- One of two blades of a drone's lifting rotor that turns anticlockwise seen from above.
- Datum: the blade's folding pivot, 42 mm from the rotor shaft.
- Pivot: an 8 mm bolt in a bronze bush, 14 mm outside and 16 long. Two plates 18 mm apart hold it, with a 1 mm washer on each face.
- Hub spacers leave a radius of 26 mm free round the pivot.
- The tip must stay within 680 mm of the shaft.
- Lift: 89 N in the hover at 1,850 rpm, 185 N at the top speed of 2,600 rpm.
- No flutter up to 10% above top speed.
- Rain, chemicals, grit. Blades are replaced as wear parts.
- 4,800 a year.

As a wear part the blade should be cheap, so it is moulded in glass-filled nylon in one shot round its bush. That material is soft when moist, which drives the shape.

The tip is 593 mm from the pivot, a 635 mm rotor radius. The chord peaks at 88 mm and ends at 20, while pitch falls from 18° to 7°. Sections are thickest a quarter back from the leading edge. That keeps their mass forward and, with a deep shank, holds off flutter; I estimate its start above 3,000 rpm.

The eye is 38 mm across and 16 thick, and runs into the oval shank without a step. Ten pockets and three flutes core them from above to a 4 mm skin, so thick plastic doesn't sink or void.

A blade of about 0.23 kg, centred 0.27 m out, pulls 0.23 × 0.27 × 272² = 4.6 kN. The eye's weakest section, through two pockets, has about 235 mm², so it sees 20 MPa. Bending adds to it, so a whirl test must prove the blade.

CAD program (CadQuery, mm):

```python
"""CCW blade."""

import math
import cadquery as cq

DRAFT = 1
LEAN = math.tan(math.radians(DRAFT))
EYE_R = 19
EYE_T = 16
EYE_BUSH_D = 14
BLADE_ROWS = [(2, 36, 0, 21.5, 0, 0, 1), (20, 32, 0, 15.5, 0, 0, 1), (42, 38, 7, 12, 0, -1, 0.4), (70, 56, 15, 7.8, 0, -5, 0), (110, 81, 18, 6.3, 0, -9, 0),
              (165, 88, 17.5, 6.5, 1, -10, 0), (250, 80, 15, 6.5, 2.5, -8, 0), (350, 68, 12, 6.5, 5, -6, 0), (450, 55, 9.5, 5.4, 8.5, -4, 0),
              (530, 43, 8, 3.9, 11.5, -4, 0), (570, 34, 7.5, 3, 13, -6, 0), (593, 20, 7, 2.2, 14, -10, 0)]
BLADE_SKIN, EYE_CORES, EYE_CORE_R, EYE_CORE_D, FLUTE_W, FLUTE_WAY = 4, 10, 12.8, 5.4, 4.6, {20: (0, 9), 42: (1.5, 9.4), 70: (5.5, 8.8), 110: (11, 8.4)}


def blade_point(row, s, side=0):
    """A point (y, z) of a section, s from the leading edge (0) to the trailing edge (1): on its back (1), its face (-1) or its camber line."""
    _, chord, pitch, thick, rise, sweep_back, oval = row
    aerofoil, shank = 1.54 * math.sqrt(s * (1 - s)**3), math.sqrt(s * (1 - s))  # thickest at a quarter and at half of the chord
    half = (thick - 0.25) * ((1 - oval) * aerofoil + oval * shank) + 0.5 * s
    u, v = chord * (0.5 - s), min(pitch, 8) * 0.018 * chord * s * (1 - s) + side * half
    c, n = math.cos(math.radians(pitch)), math.sin(math.radians(pitch))
    return sweep_back + u * c - v * n, rise + u * n + v * c


def blade_body():
    stations = [1, 0.87, 0.7, 0.52, 0.35, 0.2, 0.09, 0.023]
    sections = []
    for row in BLADE_ROWS:
        points = [blade_point(row, s, 1) for s in stations] + [blade_point(row, 0)] + [blade_point(row, s, -1) for s in stations[::-1]]
        section = cq.Workplane("YZ", origin=(row[0], 0, 0)).spline(points, parameters=list(range(len(points)))).close()
        sections.append(section.val())
    blade = cq.Workplane(obj=cq.Solid.makeLoft(sections))

    # the eye has the shank's oval, so that one runs into the other without a step
    rim_x, rim_z = EYE_R - 6, EYE_T / 2 + 0.5
    eye = (
        cq.Workplane("XZ")
        .moveTo(rim_x, -rim_z)
        .threePointArc((EYE_R, 0), (rim_x, rim_z))
        .lineTo(0, rim_z)
        .lineTo(0, -rim_z)
        .close()
        .revolve(360, (0, 0, 0), (0, 1, 0))
    )
    facing = cq.Workplane().box(3 * EYE_R, 3 * EYE_R, EYE_T / 2)
    land = cq.Workplane("YZ", origin=(0.4 - EYE_R, 0, 0)).rect(2 * EYE_R, 2 * EYE_R).extrude(-EYE_R)  # the gate's land
    return (
        blade.union(eye)
        .cut(facing.translate((0, 0, 0.75 * EYE_T)))
        .cut(facing.translate((0, 0, -0.75 * EYE_T)))
        .cut(land)
    )


def blade_cores():
    """A ring of pockets under the upper washer, and three flutes that run out along the shank."""
    pocket = cq.Solid.makeCone(EYE_CORE_D / 2, EYE_CORE_D / 2 + EYE_T * LEAN, EYE_T)
    pockets = (
        cq.Workplane(origin=(0, 0, BLADE_SKIN - EYE_T / 2))
        .polarArray(EYE_CORE_R, 0, 360, EYE_CORES)
        .eachpoint(lambda loc: pocket.moved(loc), useLocalCoordinates=True)
    )
    flutes = []
    for k in (-1, 0, 1):
        sections = []
        for row in (row for row in BLADE_ROWS if row[0] in FLUTE_WAY):
            x, y, first, last = row[0], FLUTE_WAY[row[0]][0] + k * FLUTE_WAY[row[0]][1], row[0] == min(FLUTE_WAY), row[0] == max(FLUTE_WAY)
            lead, trail = blade_point(row, 0)[0], blade_point(row, 1)[0]
            s = (lead - y) / (lead - trail)
            floor = blade_point(row, s, 1)[1] + 1 if last else blade_point(row, s, -1)[1] + BLADE_SKIN
            x -= first * (2.5 + 2.5 * abs(k))
            corners = [cq.Vector(x - first * up * LEAN, y + j * (FLUTE_W / 2 + up * LEAN), floor + up) for j, up in ((1, 0), (1, EYE_T), (-1, EYE_T), (-1, 0))]
            sections.append(cq.Wire.makePolygon(corners, close=True))
        flutes.append(cq.Solid.makeLoft(sections, True))
    return pockets.add(flutes)


def make_ccw_blade():
    """One shot round its bush."""
    bush = cq.Workplane().cylinder(2 * EYE_T, EYE_BUSH_D / 2)
    return blade_body().cut(blade_cores()).cut(bush)


result = make_ccw_blade()
```
